- Carries a rotary air joint on the swing axis of a robot, inside its hollow base.
- Datum: the underside of the base's roof, and the swing axis.
- The roof has an opening of 150 mm round the axis. Two M6 threads beside it lie 123 mm from the axis, 22 mm apart.
- The joint stands upright on the axis, its mounting face 126 mm below the roof. Its flange is 30 by 52 mm, with two M4 screws from above, 40 mm apart along the line toward the roof screws.
- Load: a hose tug of 100 N up or down.
- The joint is screwed on at the bench, and the two go in from below as one, before the robot stands on its pedestal. Later they are reached through a hand hole.
- 400 a year.

The joint has to hang under the middle of an opening, so the bracket reaches in from the side. It is a strip 44 mm wide with two bends: a foot against the roof, a drop of 130 mm and a tab of 128 mm the other way. The drop stays 100 mm from the axis and so clears the 75 mm radius of the opening. The tab ends 28 mm past the axis, just beyond the joint's flange.

With 4 mm S355, a 100 N tug 100 mm out on the tab makes 10 N m and about 85 MPa in the drop. A downward tug works the foot hardest, at the roof screws: 123 mm out it makes 12.3 N m, and about 150 MPa in the 30.8 mm of width that their holes leave. That is still well under the yield of 355 MPa. The tab is tapped M4 right through, so the joint needs no nuts at the bench, nor when it is changed later through the hand hole. The roof screws have 6.6 mm holes, which leave a little play to bring the joint onto the axis. It is laser-cut, bent twice, tapped and zinc-plated.

The model, in FreeCAD:

```python
"""Joint bracket, drawn upside down: z = 0 is the roof's underside, and z points down from it. The swing axis is at x = 0, y = -100."""

import math
import FreeCAD as App
import Part
from FreeCAD import Vector

CLEAR = {3: 3.2, 4: 4.5, 5: 5.5, 6: 6.6, 8: 9, 10: 11, 12: 13.5, 16: 17.5, 20: 22, 24: 25}


def grid(xs, ys):
    return [(x, y) for x in xs for y in ys]


def both(size):
    return (-size, size)


BRACKET_T = 4
BRACKET_WIDTH = 44
BRACKET_FOOT = 36
BRACKET_SCREWS = grid(both(11), [23])
CLAMP_SCREWS = grid([0], both(20))
CRANKED_TONGUE, CRANKED_TAB, TAB_CLAMP = 130, 58, 30  # the drop; the other two differ by the 28 that the tab runs past the swing axis
JOINT_REACH = 100
JOINT_TAB = JOINT_REACH + CRANKED_TAB - TAB_CLAMP


def point(y, z):
    return Vector(-BRACKET_WIDTH / 2, y, z)


def lines(*corners):
    points = [point(y, z) for y, z in corners]
    return [Part.LineSegment(a, b).toShape() for a, b in zip(points, points[1:])]


def quarter(y, z, r, start):
    """A quarter circle about (y, z), counterclockwise from the start angle."""
    angles = [math.radians(start + turn) for turn in (0, 45, 90)]
    return Part.Arc(*[point(y + r * math.cos(a), z + r * math.sin(a)) for a in angles]).toShape()


def bore(d, z0, z1, places):
    return [Part.makeCylinder(d / 2, z1 - z0, Vector(x, y, z0)) for x, y in places]


tab = JOINT_TAB
t, top = BRACKET_T, CRANKED_TONGUE
section = [
    quarter(2 * t, 2 * t, 2 * t, 180),
    *lines((2 * t, 0), (BRACKET_FOOT, 0), (BRACKET_FOOT, t), (2 * t, t)),
    quarter(2 * t, 2 * t, t, 180),
    *lines((t, 2 * t), (t, top - 2 * t)),
    quarter(-t, top - 2 * t, 2 * t, 0),
    *lines((-t, top), (-tab, top), (-tab, top - t), (-t, top - t)),
    quarter(-t, top - 2 * t, t, 0),
    *lines((0, top - 2 * t), (0, 2 * t)),
]
piece = Part.Face(Part.Wire(section)).extrude(Vector(BRACKET_WIDTH, 0, 0))

holes = bore(CLEAR[6], -0.5, t + 0.5, BRACKET_SCREWS)
holes += bore(4, top - t - 0.5, top + 0.5, [(x, y - JOINT_REACH) for x, y in CLAMP_SCREWS])

result = piece.cut(holes)
Part.show(result)
```
